In a servo motor's stator, each coil end is wrapped round a small post and soldered to it, and the same post is soldered through a circuit board. Heights count from the end of the iron: a moulded block has a blind hole of 0.99 mm from 1.4 to 3.8 mm, the 0.75 mm wire is wrapped just above the block, and the board lies from 5.5 to 7.1 mm with 1.3 mm holes. Potting covers everything up to 8.7 mm. The post carries 4.6 A continuously and 16.9 A at peak. With 24 in a motor, 960,000 are used a year.

A straight round pin does all three jobs, and at nearly a million a year it should waste no metal. It is sheared from 1 mm brass wire, pointed at both ends in the die, and tinned for soldering. Brass C260 forms cold and conducts well enough: 4.6 A over 0.785 mm² is 5.9 A/mm².

The length of 6.5 mm follows from the stack of heights. From the hole's floor at 1.4 mm it reaches 7.9 mm, so 0.8 mm stands above the board for the solder, with another 0.8 mm of resin over it. In the board's hole 0.15 mm is left all round for solder to flow.

Both ends have the same point, 0.15 mm in and 0.3 mm long. It leads the pin into the block and the board onto the pin. A knurl at the foot, 0.03 mm proud of the wire, bites into the block.

CAD program (build123d, mm):

```python
"""Terminal pin. z = 0 is its foot, on the floor of the block's hole, 1.4 above the end of the iron.
The knurl at the foot, 0.03 proud of the wire, is left out: the pin is drawn plain."""

from build123d import *

PIN_D = 1
PIN_L = 6.5


def shape(*corners):
    """A flat outline through corners (x, y) or (x, y, radius)."""
    points = [c[:2] for c in corners]
    area = sum(a[0] * b[1] - b[0] * a[1] for a, b in zip(points, points[1:] + points[:1]))
    with BuildSketch() as flat:
        Polygon(*(points if area > 0 else points[::-1]), align=None)
        for x, y, radius in (c for c in corners if len(c) == 3):
            fillet(flat.vertices().sort_by_distance((x, y, 0))[0], radius)
    return flat.sketch


def section(*corners):
    """Half a section (radius, z), to be revolved about z."""
    return Plane.XZ * shape(*corners)


def pin_contour():
    r, point = PIN_D / 2, 0.15
    return [(0, 0), (r - point, 0), (r, 2 * point), (r, PIN_L - 2 * point), (r - point, PIN_L), (0, PIN_L)]


with BuildPart() as pin:
    revolve(section(*pin_contour()), Axis.Z)

result = pin.part
```
